Design the inward-facing side of a palletizer's H-shaped post. Measured from the floor, it runs from the foot plate's top at 25 mm to the cap plate's underside at 2,330 mm; the cap is 210 mm square. A 10 mm web joins it to a matching side 170 mm away. A cross tie meets its outer face at 540 mm height through a 15 mm end plate, with four holes for M12 bolts, 110 mm apart across the post and 80 mm apart in height. The post carries 20 kN down, and a 2.2 kN push across the web's plane at 2.25 m. Thirty are made a year, for indoor use.

The push bends the two flanges in their own planes, so width matters most. A 200 mm flat leaves a 5 mm step under the cap on each side for the weld. At 15 mm thick, the pair has a section modulus of 2 x 15 x 200² / 6 = 200 cm³. The stress is 2.2 kN x 2.25 m / 200 cm³ = 25 MPa, and a free-standing post would sway about 2 mm.

It is a hot-rolled S235 flat, sawn to 2,305 mm. The four M12 holes are drilled and tapped in a jig while the flat is loose, which is easier than working on a welded post. The 15 mm thickness gives 1.25 diameters of thread, so nobody has to hold nuts inside the post. The holes stand 55 mm either side of the centre line, clear of the web.

The model, in build123d:

```python
"""Inner flange."""

from functools import cache
from build123d import *

FLAT_R = 1.5  # the edges of hot-rolled flats
POST = 200
POST_FLANGE = 15
POST_TOP = 2330
FOOT_T = 25
TIE_Z = 540
TIE_BOLT_Y = 110
TIE_BOLT_Z = 80


def rolled_flat(start, end, width, thickness):
    """A hot-rolled flat along X."""
    with BuildPart() as flat:
        with BuildSketch(Plane.YZ.offset(start)):
            RectangleRounded(width, thickness, FLAT_R)
        extrude(amount=end - start)
    return flat.part


def post_flange():
    """Drawn with x up the post."""
    return rolled_flat(FOOT_T, POST_TOP, POST, POST_FLANGE)


@cache
def make_inner_flange():
    with BuildPart() as flange:
        add(post_flange())
        with Locations((TIE_Z, 0)), GridLocations(TIE_BOLT_Z, TIE_BOLT_Y, 2, 2):
            Hole(12 / 2)
    return flange.part


result = make_inner_flange()
```
